- Job: carries the drive of a rotary handle over a circuit breaker's toggle.
- Datum: hub axis (x = y = 0), heights from the breaker's fixing plane.
- Breaker: M4 screws at x ±17.5, y ±73, driven from the front.
- Hub bush: 16.45 mm neck on the axis, with a 22 mm shoulder behind the sheet. Its riveted rim must end flush in front, where the hub's shoulder turns.
- Three guide posts: feet at height 51.5, at (±37, 25) and (−37, −25), each held by a countersunk M4 screw from the front.
- Slider behind: x ±44, sweeping y ±63.2. Its lower part must be visible from the front at about y −40.
- A test rod passes at (−9, −21.5).
- Load: 700 N along y at the bush.
- Room: 120 x 175 mm. Breaker heat must escape.
- 20,000 a year.

The load runs from the bush to four small screws, so I fold one stiff channel from 2.5 mm S355. Its walls stand above and below the slider, 128 mm apart inside, which leaves 0.8 mm at each end of the sweep. Left and right stay open for heat.

At this volume a progressive die blanks the part and one stroke folds it. Each lug has a 4.5 mm screw slot that widens to 8.5 mm through wall and front, so a driver reaches the screw. These slots cross two bends, but they are pierced in the flat blank with the rest: folding only swells their edges a little, and a driver's clearance can spare that. Once the part is folded, a punch from the front would meet the 54 mm high wall edge-on. The slots end at the screws: one pair of lugs takes a push up, the other a push down.

The bush hole is countersunk to 17.7 mm, so the riveted rim fills it flush. A 55 x 16 mm window shows the slider, and an 8 mm hole passes the rod. Yellow zinc plating protects the steel.

CAD program (FreeCAD, mm):

```python
"""Bracket. z = 0 is its front face; the breaker's fixing plane is at z = -54."""

import FreeCAD as App
import Part
from FreeCAD import Vector

SHEET, BEND_R = 2.5, 2
BRACKET_W, BRACKET_H, BRACKET_D, FLANGE_D = 105, 133, 54, 49
LUG_PITCH = (35, 146)  # the breaker's four M4 fixings
LUG_ROOT, LUG_W, LUG_TOP, LUG_SLOT, LUG_WAIST, LUG_TAPER = 16.5, 10.5, 78.5, 4.5, 71, 2
DRIVER_SLOT, DRIVER_SLOT_Y = 8.5, 60
WINDOW, WINDOW_Y = (55, 16, 1.5), -40.5
TRIP_AT, TRIP_D = (-9, -21.5), 8
POSTS = [(-37, 25), (37, 25), (-37, -25)]
SINK_D, BUSH_RIM = 8.4, 17.7
SINK_HOLE, BUSH_HOLE = 5.2, 16.5

DOWN = Vector(0, 0, -1)


def lug_outline(wide, narrow, waist, top):
    half = [(wide / 2, DRIVER_SLOT_Y), (wide / 2, waist), (narrow / 2, waist + LUG_TAPER), (narrow / 2, top)]
    return half + [(-x, y) for x, y in reversed(half)]


LUG = lug_outline(LUG_ROOT, LUG_W, LUG_WAIST, LUG_TOP)
SLOT = lug_outline(DRIVER_SLOT, LUG_SLOT, LUG_WAIST - LUG_TAPER, LUG_PITCH[1] / 2)


def at_lugs(shape):
    return [shape.translated(Vector(s * LUG_PITCH[0] / 2, 0, 0)).rotated(Vector(), Vector(0, 0, 1), a)
            for a in (0, 180) for s in (-1, 1)]


def hat(width, brim):
    """The bracket's folded section."""
    outer, inner = BRACKET_H / 2, BRACKET_H / 2 - SHEET
    back, seat = -BRACKET_D, SHEET - BRACKET_D
    half = [(inner, -SHEET), (inner, back), (brim, back), (brim, seat), (outer, seat), (outer, 0)]
    outline = half + [(-y, z) for y, z in reversed(half)]
    points = [Vector(-width / 2, y, z) for y, z in outline + outline[:1]]
    section = Part.Face(Part.makePolygon(points)).extrude(Vector(width, 0, 0))
    for radius, levels in ((BEND_R, (-SHEET, seat)), (BEND_R + SHEET, (0, back))):
        bends = []
        for e in section.Edges:
            c = e.CenterOfMass
            if abs(c.x) < 0.001 and abs(c.y) < brim - 0.001 and any(abs(c.z - z) < 0.001 for z in levels):
                bends.append(e)
        section = section.makeFillet(radius, bends)
    return section


def countersink(x, y, hole_d, rim_d):
    """A 90 degree countersunk hole through the sheet."""
    hole = Part.makeCylinder(hole_d / 2, SHEET, Vector(x, y, 0), DOWN)
    return hole.fuse(Part.makeCone(rim_d / 2, hole_d / 2, (rim_d - hole_d) / 2, Vector(x, y, 0), DOWN))


bracket = hat(BRACKET_W, LUG_TOP)

# four lugs
lug_h = BRACKET_D - FLANGE_D
lug = Part.Face(Part.makePolygon([Vector(x, y, -BRACKET_D) for x, y in LUG + LUG[:1]])).extrude(Vector(0, 0, lug_h))
waste = Part.makeBox(BRACKET_W, 2 * LUG_TOP, lug_h, Vector(-BRACKET_W / 2, -LUG_TOP, -BRACKET_D))
bracket = bracket.cut(waste.cut(at_lugs(lug)))

# screwdriver slots, which narrow to the screw slots
sides = [Vector(x, y, 0) for x, y in SLOT[4:] + SLOT[:4]]
end = Part.Arc(sides[-1], Vector(0, LUG_PITCH[1] / 2 + LUG_SLOT / 2, 0), sides[0]).toShape()
slot = Part.Face(Part.Wire(Part.makePolygon(sides).Edges + [end])).extrude(DOWN * BRACKET_D)
bracket = bracket.cut(at_lugs(slot))

trip = Part.makeCylinder(TRIP_D / 2, BRACKET_D, Vector(*TRIP_AT, 0), DOWN)
window_w, window_h, window_r = WINDOW
window = Part.makeBox(window_w, window_h, BRACKET_D, Vector(-window_w / 2, WINDOW_Y - window_h / 2, -BRACKET_D))
window = window.makeFillet(window_r, [e for e in window.Edges if e.BoundBox.ZLength > BRACKET_D / 2])
bracket = bracket.cut([trip, window])

sinks = [countersink(x, y, SINK_HOLE, SINK_D) for x, y in POSTS]
bracket = bracket.cut(sinks + [countersink(0, 0, BUSH_HOLE, BUSH_RIM)])

result = bracket.removeSplitter()
Part.show(result)
```
